This part shuts a pair of needle seals into the body of an automatic spray gun. From the floor of the gun's air cylinder an M10 × 1 hole goes down 5.5 mm to a flat step, with thread in its first 4 mm. Below the step a 7 mm bore holds the seals, whose stack ends 0.1 mm short of it. A 3 mm needle passes through the middle and must run free. The piston stops 3 mm above the cylinder floor, and the only access is down the 24 mm cylinder. Paint pressure pushes on the seals with about 9 N. The seals press themselves on the needle by their own springs, so they must not be squeezed. Twenty a year.

Seals with their own springs only need to be kept in, so this screw must not work like an adjustable gland. It bottoms on the step in the body, and the stack keeps its 0.1 mm of play however hard the fitter turns.

The nose is 8.6 mm across and 2 mm long. It passes the end of the thread and still covers the edge of the 7 mm bore. Behind it the M10 × 1 thread engages over about 3 mm, ample for 9 N. The screw stands 1 mm out of the cylinder floor, which leaves 2 mm to the piston.

A 3.2 mm bore clears the needle. A slot 1.5 mm wide and deep across the rear takes a blade reaching down the cylinder; a hexagon head would need more height. It is turned in brass, threaded and drilled, then slotted.

CAD program (build123d, mm):

```python
"""Packing screw. z runs back along the needle from the gun's front end; the cylinder floor is at z = 56, and the slotted end points up."""

from dataclasses import dataclass
from build123d import *

COARSE = {3: 0.5, 4: 0.7, 5: 0.8, 6: 1, 8: 1.25, 10: 1.5, 12: 1.75}
DOWN = (0, 0, -1)
REAM_STOCK = 0.2


@dataclass
class Holes:
    """Like holes: spots are (mouth, direction); depth is that of the full diameter."""

    spots: list
    d: float
    depth: float
    through: bool = False
    flat: bool = False
    tap: float = 0  # depth of the thread, whose size is d
    fine: float = 0  # its pitch, if it isn't coarse
    ream: float = 0  # depth that is reamed to d
    bore: tuple = ()  # counterbore: diameter, depth
    sink: float = 0  # diameter of a 90 degree countersink

    @property
    def pitch(self):
        return self.fine or COARSE[self.d]

    @property
    def core(self):
        return round(self.d - (self.pitch if self.tap else REAM_STOCK if self.ream else 0), 2)


def at(along, *points):
    return [(Vector(p), Vector(along)) for p in points]


GUN_BORE = 24
GUN_FLOOR = 56
PACKING_END = 50.5
PACKING_PORT = Holes(at(DOWN, (0, 0, GUN_FLOOR)), 10, GUN_FLOOR - PACKING_END, flat=True, tap=4, fine=1)
GLAND_BORE, GLAND_THREAD, GLAND_END = 3.2, PACKING_END + 2, 57
PACKING_SCREW = ([(8.6, PACKING_END), (8.6, GLAND_THREAD), (PACKING_PORT.d, GLAND_THREAD, -0.5), (PACKING_PORT.d, GLAND_END, -0.6)],
                 [(GLAND_BORE, PACKING_END), (GLAND_BORE, GLAND_END)])  # it seats on the body and needs no setting
SLOT_W, SLOT_DEPTH = 1.5, 1.5


def outline(rows):
    """The closed polygon through rows (u, v, corner) as a face, with its corners rounded or chamfered."""
    with BuildSketch() as sketch:
        with BuildLine():
            Polyline(*[row[:2] for row in rows], close=True)
        make_face()
        for u, v, corner in (row for row in rows if len(row) == 3):
            vertex = sketch.vertices().sort_by_distance((u, v, 0))[0]
            fillet(vertex, corner) if corner > 0 else chamfer(vertex, -corner)
    return sketch.sketch


def half_section(outside, inside):
    return Plane.XZ * outline([(d / 2, *rest) for d, *rest in (*outside, *reversed(inside))])


with BuildPart() as screw:
    revolve(half_section(*PACKING_SCREW), Axis.Z)
    with BuildSketch(screw.faces().sort_by(Axis.Z)[-1]):
        Rectangle(GUN_BORE, SLOT_W)
    extrude(amount=-SLOT_DEPTH, mode=Mode.SUBTRACT)

result = screw.part
```
